- The middle length of a drone's port wing, from x 465 to x 805 (x outboard from the centre plane, y aft from the nose, z up).
- Section: leading edge y 318 to 340, trailing edge y 586, thickness 29.8 to 24.6 mm.
- Inboard neighbour: 3.3 mm locating holes at y 350, z 153.0 and y 427, z 154.9.
- Two 12 mm carbon tubes enter to x 500 at y 385, z 155 and y 470, z 151. They may shift 5 mm outward.
- A 10 x 8 mm carbon tube runs on from the front one, through the tip joint.
- An aileron fills the whole trailing edge. Hinge at y 529.5; nose radius 7.1 to 6.3 mm.
- Its servo is built onto a 50 x 39 x 1.5 mm cover, flush below, centred at x 583, y 473. Cover screws: M2, at x 561.5 and 604.5, y 459 and 487.
- Lift: 64 N on this length and the tip, centred at x 711.
- 25 a year.

Bending goes into the carbon tubes; the shell keeps the section and hands them its load. Where the 12 mm tubes end, the 10 mm spar sees about 64 × 0.211 = 13.5 N m. Its modulus is 58 mm³, so about 233 MPa.

The shell is PA12 powder print with a 0.8 mm skin over crossed 0.8 mm ribs in four 85 mm bays. The crossing ribs brace the skin against twist as well as bending. Collars hold the spar where they cross. Tunnels through the ribs let the powder out and pass the servo lead. It is printed standing on its inner rib, with the bores upright.

The 12 mm tubes end in blind sleeves at x 505, which leaves their 5 mm of shift. The rear face stands at y 521.5, so the aileron's nose clears it by 0.9 mm or more. Two 3 mm pegs find the inboard section. The servo's opening has a recessed seat and four pillars for M2 inserts.

CAD program (build123d, mm):

```python
"""Port outer wing."""

import math
from bisect import bisect
from functools import cache
from build123d import *

LENGTH = 990
EDGE = 1.0  # thickness of a trailing edge
WING_TE = 586
ROOT_X, AILERON_X, TIP_X, HALF_SPAN = 145, 465, 805, 1000  # the wing is split at the first three
WING = (
    (ROOT_X, 298, WING_TE, 148, 128, 14.4, 34.6),  # NACA 5412 at 4 degrees
    (TIP_X, 340, WING_TE, 150, 145.7, 7.4, 24.6),  # NACA 3410 at 1 degree
)
SIDES = (1, -1)  # port, starboard
SKIN = 0.8  # wing, tail and control surfaces
FRAME = 1.2
RIB_CAP = 2.8  # what a lightening hole leaves of a rib, skin included
PLAY = 0.3  # of a tube, rod or peg in its printed hole
LEAD_IN = 0.4
PEG_D, PEG_L = 3, 4
M2_INSERT = (3, 4)
M2_BOSS_D = 6.4
JOINER_D = 12
JOINER_L = 1000
JOINER_END_PLAY = 5  # at each end; together they take up 3 of print, 1 of cut and 4.4 of cooling to -20 C, so both wings always seat
JOINERS = ((385, 155), (470, 151))  # y, z
SPAR_D = 10
COLLAR_L, POST_W = 12, 18
LATTICE_BAYS = 4
WING_PEGS = (350, 427)
AILERON_Y, AILERON_CUT, AILERON_LINK = 529.5, 521.5, 600  # hinge, face of the cut-out, plane of the pushrod
LINK = 62
SERVO_T = 12
SERVO_OFFSET = 5.5
SERVO_Y = SERVO_OFFSET - LINK
COVER_X0, COVER_X1, COVER_L, COVER_T = -42, 8, 39, 1.5
COVER_Z = -SERVO_T / 2 - COVER_T
COVER_SCREWS = [(x, way * 14) for x in (-38.5, 4.5) for way in SIDES]
BAY_X0, BAY_X1, BAY_L = -34.5, -1, 34.4


def between(rows, at):
    """The row at that place, on smooth curves through the given rows that never overshoot them."""
    k = min(max(bisect([r[0] for r in rows], at) - 1, 0), len(rows) - 2)
    rate = lambda j, i: (rows[j + 1][i] - rows[j][i]) / (rows[j + 1][0] - rows[j][0])

    def slope(j, i):
        p, q = rate(max(j - 1, 0), i), rate(min(j, len(rows) - 2), i)
        return 2 * p * q / (p + q) if p * q > 0 else 0

    h = rows[k + 1][0] - rows[k][0]
    t = (at - rows[k][0]) / h
    return (at, *((1 + 2 * t) * (1 - t) ** 2 * rows[k][i] + t * (1 - t) ** 2 * h * slope(k, i) + t * t * (3 - 2 * t) * rows[k + 1][i]
                  + t * t * (t - 1) * h * slope(k + 1, i) for i in range(1, len(rows[0]))))


def steps(start, end, count, crowd=1.0):
    """Places from start to end; crowd over 1 sets them closer at the start."""
    return [start + (end - start) * (k / (count - 1)) ** crowd for k in range(count)]


@cache
def foil_row(rows, x):
    return between(rows, x)


def foil_heights(rows, x, y):
    """Lower and upper surface of a NACA four-digit foil at x, y."""
    _, le, te, z_le, z_te, camber, thick = foil_row(rows, x)
    u = min(max((y - le) / (te - le), 0), 1)
    mid = z_le + (z_te - z_le) * u + camber * ((0.8 * u - u * u) / 0.16 if u < 0.4 else (0.2 + 0.8 * u - u * u) / 0.36)
    half = 5 * thick * (0.2969 * math.sqrt(u) - 0.126 * u - 0.3516 * u ** 2 + 0.2843 * u ** 3 - 0.1036 * u ** 4) + EDGE * u / 2
    return mid - half, mid + half


def foil_section(rows, x):
    """The outline across x, from the trailing edge over the nose and back."""
    _, le, te = foil_row(rows, x)[:3]
    ys = [le + (te - le) * u for u in steps(0, 1, 15, 2)]
    points = [Vector(x, y, foil_heights(rows, x, y)[1]) for y in ys[::-1]] + [Vector(x, y, foil_heights(rows, x, y)[0]) for y in ys[1:]]
    return Wire([Edge.make_spline(points, parameters=list(range(len(points)))), Edge.make_line(points[-1], points[0])])


@cache
def foil(rows, x0, x1, count=2, crowd=1.0):
    """A wing or tail panel from x0 to x1."""
    return Solid.make_loft([foil_section(rows, x) for x in steps(x0, x1, count, crowd)], count == 2)


def room_heights(rows, x, y, inset):
    """Lower and upper surface of the room that lies that far inside a foil's skin."""
    ball = [(a * inset, b * inset, inset * math.sqrt(1 - a * a - b * b)) for a in (-0.7, -0.3, 0, 0.3, 0.7)
            for b in (-0.95, -0.8, -0.6, -0.4, -0.2, -0.1, 0, 0.1, 0.2) if a * a + b * b < 1]
    near = [(foil_heights(rows, x + a, y + b), h) for a, b, h in ball]
    return max(z[0] + h for z, h in near), min(z[1] - h for z, h in near)


def room_limit(rows, x, inset, gap, inside, outside):
    """The y between inside and outside at which the room has narrowed to gap."""
    for _ in range(18):
        y = (inside + outside) / 2
        low, high = room_heights(rows, x, y, inset)
        inside, outside = (y, outside) if high - low > gap else (inside, y)
    return inside


def room_section(rows, x, inset, y0=0, y1=LENGTH, gap=1.6, nose=0):
    """The room's outline across x, between y0 and y1."""
    _, le, te = foil_row(rows, x)[:3]
    deepest = le + 0.3 * (te - le)
    front, back = room_limit(rows, x, inset, nose or gap, deepest, le), room_limit(rows, x, inset, gap, deepest, te)
    ys = steps(max(front, y0), min(back, y1), 12, 2) if front > y0 else steps(y0, min(back, y1), 5)
    low, high = ([Vector(x, y, room_heights(rows, x, y, inset)[k]) for y in ys] for k in (0, 1))
    curve = lambda points: Edge.make_spline(points, parameters=list(range(len(points))))
    return Wire([curve(high), Edge.make_line(high[-1], low[-1]), curve(low[::-1]), Edge.make_line(low[0], high[0])])


@cache
def foil_room(rows, x0, x1, count, inset, y0=0, y1=LENGTH, gap=1.6, nose=0):
    """The room inside a panel; with a deeper inset, a tunnel through its ribs."""
    return Solid.make_loft([room_section(rows, x, inset, y0, y1, gap, nose) for x in steps(x0, x1, count)], count == 2)


def mid_height(rows, x, y):
    return sum(foil_heights(rows, x, y)) / 2


def block(x0, x1, y0, y1, z0=-30, z1=200):
    return Solid.make_box(x1 - x0, y1 - y0, z1 - z0, Plane((x0, y0, z0)))


def rib(x0, x1, y0=0, y1=LENGTH):
    """All between two stations of a panel."""
    return block(x0, x1, y0, y1)


def rod(d, start, end):
    way = Vector(end) - Vector(start)
    return Solid.make_cylinder(d / 2, way.length, Plane(start, z_dir=way))


def peg(at, way, length=PEG_L):
    """A locating peg with a lead-in, rooted 0.6 behind its face."""
    at, way = Vector(at), Vector(way).normalized()
    tip = Solid.make_cone(PEG_D / 2, PEG_D / 2 - LEAD_IN, LEAD_IN, Plane(at + way * (length - LEAD_IN), z_dir=way))
    return rod(PEG_D, at - way * 0.6, at + way * (length - LEAD_IN)).fuse(tip)


def bore(d, mouth, end, lead=LEAD_IN):
    """A hole with a lead-in at its mouth."""
    mouth, way = Vector(mouth), (Vector(end) - Vector(mouth)).normalized()
    cone = Solid.make_cone(d / 2 + lead + 0.1, d / 2, lead + 0.1, Plane(mouth - way * 0.1, z_dir=way))
    return rod(d, mouth + way * lead, end).fuse(cone)


def hinge_frame(rows, x0, x1, hinge_y, link_x):
    """A linkage's place: origin on the hinge, X along it, Y from the servo's shaft to the hinge."""
    a, b = (Vector(x, hinge_y, mid_height(rows, x, hinge_y)) for x in (x0, x1))
    origin = a + (b - a) * ((link_x - x0) / (x1 - x0))
    servo = Vector(link_x, hinge_y - LINK, foil_heights(rows, link_x, hinge_y - LINK)[0] - COVER_Z if rows is WING else 0)
    return Plane(origin, x_dir=b - a, z_dir=(b - a).cross(origin - servo)).location


AILERON_HINGE = hinge_frame(WING, AILERON_X, TIP_X, AILERON_Y, AILERON_LINK)


def rib_spans(end):
    """The lightening holes of a wing rib: ahead of, between and behind the joiners."""
    (front, _), (rear, _) = JOINERS
    return (0, front - POST_W / 2), (front + POST_W / 2, rear - POST_W / 2), (rear + POST_W / 2, end)


def lattice_nodes(x0, x1, line):
    """Where the ribs cross on the front (0) or rear (1) joiner's line."""
    return [x0 + (x1 - x0) / LATTICE_BAYS * (k + 0.25 + line / 2) for k in range(LATTICE_BAYS)]


def lattice(x0, x1, end, tunnel_end):
    """Crossed ribs and both end ribs of a wing section, pierced by three tunnels."""
    pitch = (x1 - x0) / LATTICE_BAYS
    lean = math.degrees(math.atan2(pitch / 2, JOINERS[1][0] - JOINERS[0][0]))
    with BuildPart() as ribs:
        with BuildSketch(Plane.XY.offset(115)):
            with Locations(*((x0 + pitch * (k + 0.25), JOINERS[0][0]) for k in range(-1, LATTICE_BAYS + 1))):
                Rectangle(SKIN, 400, rotation=lean)
                Rectangle(SKIN, 400, rotation=-lean)
            with Locations((x0, 305)):
                Rectangle(x1 - x0, end - 305, align=Align.MIN, mode=Mode.INTERSECT)
            with Locations((x0 - 1, 440), (x1 + 1, 440)):
                Rectangle(4, 320)
        extrude(amount=70)
        add([foil_room(WING, x0 - 4, x1 + 4, 2, RIB_CAP, *span, 5) for span in rib_spans(tunnel_end)], mode=Mode.SUBTRACT)
    return ribs.part


def collar(d, x0, x1, at):
    return rod(d + PLAY + 2, (x0, *at), (x1, *at))


def servo_bay(hinge):
    """What a servo's bay adds inside a panel (seat and pillars), and what it cuts (recess, opening, insert holes)."""
    place, seat_z = hinge * Pos(0, SERVO_Y, 0), -SERVO_T / 2
    seat = [block(COVER_X0 - 1.5, COVER_X1 + 1.5, -COVER_L / 2 - 1.5, COVER_L / 2 + 1.5, -12, seat_z + 1.2), *(rod(M2_BOSS_D, (x, y, seat_z), (x, y, 25)) for x, y in COVER_SCREWS)]
    with BuildPart() as cut:
        with BuildSketch(Plane.XY.offset(seat_z)):
            with Locations(((COVER_X0 + COVER_X1) / 2, 0)):
                RectangleRounded(COVER_X1 - COVER_X0 + 2 * PLAY, COVER_L + 2 * PLAY, 3 + PLAY)
        extrude(amount=-6)
        add(block(BAY_X0, BAY_X1, -BAY_L / 2, BAY_L / 2, seat_z, seat_z + 2))
        with BuildSketch(Plane.XY.offset(seat_z)):
            with Locations(*COVER_SCREWS):
                Circle(M2_INSERT[0] / 2)
        extrude(amount=M2_INSERT[1] + 1.5)
    return [shape.moved(place) for shape in seat], cut.part.moved(place)


def wing_pegs():
    return [(AILERON_X, y, mid_height(WING, AILERON_X, y)) for y in WING_PEGS]


@cache
def make_port_outer_wing():
    """Along the aileron: the joiners end in blind sleeves, the outer spar runs on, and the servo lies in the underside."""
    seat, recess = servo_bay(AILERON_HINGE)
    joiner_end = JOINER_L / 2 + JOINER_END_PLAY
    with BuildPart() as ribs:
        add(lattice(AILERON_X, TIP_X, AILERON_CUT - 14, AILERON_CUT - 19))
        add(rib(AILERON_LINK - 80, AILERON_LINK + COVER_X1 + 3, AILERON_Y + SERVO_Y - 28, AILERON_Y + SERVO_Y + 22), mode=Mode.SUBTRACT)
        add([collar(SPAR_D, x - COLLAR_L / 2, x + COLLAR_L / 2, JOINERS[0]) for x in lattice_nodes(AILERON_X, TIP_X, 0)[1:] + [TIP_X - 3]])
        add([*(collar(JOINER_D, AILERON_X - 2, joiner_end + 3, at) for at in JOINERS), *(rib(AILERON_X, joiner_end, y - SKIN / 2, y + SKIN / 2) for y, _ in JOINERS),
             *(rib(AILERON_X - 2, AILERON_X + 1.6, y - 4, y + 4) for y in WING_PEGS), rib(AILERON_X - 4, TIP_X + 4, AILERON_CUT - FRAME), *seat])
    with BuildPart() as wing:
        add(foil(WING, AILERON_X, TIP_X) & rib(0, HALF_SPAN, 0, AILERON_CUT))
        add(foil_room(WING, AILERON_X - 1, TIP_X + 1, 2, SKIN).cut(ribs.part), mode=Mode.SUBTRACT)
        add([peg(at, (-1, 0, 0)) for at in wing_pegs()])
        add([*(bore(JOINER_D + PLAY, (AILERON_X, *at), (joiner_end, *at)) for at in JOINERS), recess,
             bore(SPAR_D + PLAY, (TIP_X, *JOINERS[0]), (joiner_end - 1, *JOINERS[0]))], mode=Mode.SUBTRACT)
    return wing.part


result = make_port_outer_wing()
```
